Behind this door sits a machine's control gear. A fan low in the cabinet blows in about 80 m³/h, which must leave through the door.

Seen from inside the cabinet, x counts to the right from the middle, z up from the floor. The door lies flat on two posts whose inner edges are at x ±410. Below it a fixed panel ends at z 245; above it a rail begins at z 612. In both upper corners a bracket joins post and rail, and reaches in to x ±370. Two hinges take M5 screws at x 394, z 288, 312, 518 and 542. A cam lock needs a 19.3 mm hole at x -385, z 430. An M5 earth screw goes at x 340, z 290.

Fingers must not reach inside: no opening over 12 mm. The door is opened by hand for service and should not flap or rattle. It must not rust. 12 a year.

A single bent sheet is enough, as the door carries only itself. 5052-H32 bends without cracking and, anodised, doesn't rust; 1.5 mm keeps it near 1.3 kg.

The sheet is 828 mm wide, so it laps each post by 4 mm, and 364 mm high, from z 247 to 611, with 1 to 2 mm of gap above and below. Flat sheet of that width would flap, so top and bottom edges are bent inward to 18 mm. These flanges are 730 mm long and pass between the posts, 5 mm clear of the bracket at each end. Beyond their ends the sheet is cut back by 3.5 mm so that they can be bent; the gap there is 4.5 mm above and 5.5 mm below, still too narrow for a finger.

Warm air collects at the top, so the vents lie at z 540: nineteen upright slots of 6 x 70 mm. Together they open 78 cm², and 80 m³/h leaves at about 2.8 m/s. At 6 mm wide they keep fingers out.

A laser cuts outline, slots and all holes in one go; edges are deburred by hand before bending.

CAD program (build123d, mm):

```python
"""Rear door. x is the brief's; y counts up from the door's middle, at the brief's z 429, and z inward from the outer face."""

from collections import namedtuple
from build123d import *

Z = Vector(0, 0, 1)


def both(half, middle=0):
    return (middle - half, middle + half)


CLEAR = {2.5: 2.9, 3: 3.4, 4: 4.5, 5: 5.5, 6: 6.6, 8: 9.0}
Series = namedtuple("Series", "pitch slot lip room wall depth floor core boss")
SLOT_6 = Series(20, 6.2, 1.8, 11, 3.4, 6.1, 5.6, 4.2, 7.8)
POST = 40
CORES = both(SLOT_6.pitch / 2)
WIDTH = 900
POST_X = (WIDTH - POST) / 2
OUTER_SLOT_X = POST_X + CORES[1]
PANEL_T = 1.5
PANEL_LEG = 18
DOOR_W = 828
DOOR_Z = (247, 611)
DOOR_FLANGE_W = 730
DOOR_EARTH_AT = (340, 290)
VENTS, VENT = [(x, 540) for x in range(-180, 181, 20)], (6, 70)
HINGE_X = 417
HINGE_Z = (300, 530)
HINGE_SCREWS = both(12)
HINGE_REACH = OUTER_SLOT_X - HINGE_X
LOCK_AT = (-385, 430)
LOCK_D = 19


def spot(point, way, along=None):
    return Location(Plane(origin=point, x_dir=along, z_dir=way))


def shifted(points, by):
    return [tuple(Vector(*p) + Vector(*by)) for p in points]


def block(xs, ys, zs, mode=Mode.ADD):
    with Locations((sum(xs) / 2, sum(ys) / 2, sum(zs) / 2)):
        Box(abs(xs[1] - xs[0]), abs(ys[1] - ys[0]), abs(zs[1] - zs[0]), mode=mode)


def drill(points, way, d, depth):
    """Holes in a face that looks along way."""
    with Locations(*[spot(p, way) for p in points]):
        Cylinder(d / 2, depth, align=(Align.CENTER, Align.CENTER, Align.MAX), mode=Mode.SUBTRACT)


def channel_section(width, leg, t):
    """A bent U in the XZ plane, with an inside radius of one thickness."""
    with BuildSketch(Plane.XZ) as section:
        Rectangle(width, leg, align=(Align.CENTER, Align.MIN))
        fillet(section.vertices().group_by(Axis.Y)[0], 2 * t)
        with Locations((0, t + leg)):
            RectangleRounded(width - 2 * t, 2 * leg, t, mode=Mode.SUBTRACT)
    return section.sketch


def cover(width, flange_width, zs):
    """A sheet that lies on the rear posts, stiffened between them by a flange at top and bottom."""
    height, relief = zs[1] - zs[0], 2 * PANEL_T + 0.5
    extrude(channel_section(height, PANEL_LEG, PANEL_T).rotate(Axis.Z, 90), flange_width / 2, both=True)
    block(both(width / 2), both(height / 2 - relief), (0, PANEL_T))


DOOR_MIDDLE = sum(DOOR_Z) / 2
DOOR_SCREWS = [(HINGE_X - HINGE_REACH, z + dz, 0) for z in HINGE_Z for dz in HINGE_SCREWS]

on_door = lambda points: shifted(points, (0, -DOOR_MIDDLE))
with BuildPart() as part:
    cover(DOOR_W, DOOR_FLANGE_W, DOOR_Z)
    with BuildSketch():
        with Locations(*on_door(VENTS)):
            SlotOverall(VENT[1], VENT[0], rotation=90)
    extrude(amount=PANEL_T, mode=Mode.SUBTRACT)
    drill(on_door([*DOOR_SCREWS, DOOR_EARTH_AT]), -Z, CLEAR[5], PANEL_T)
    drill(on_door([LOCK_AT]), -Z, LOCK_D + 0.3, PANEL_T)

result = part.part
```
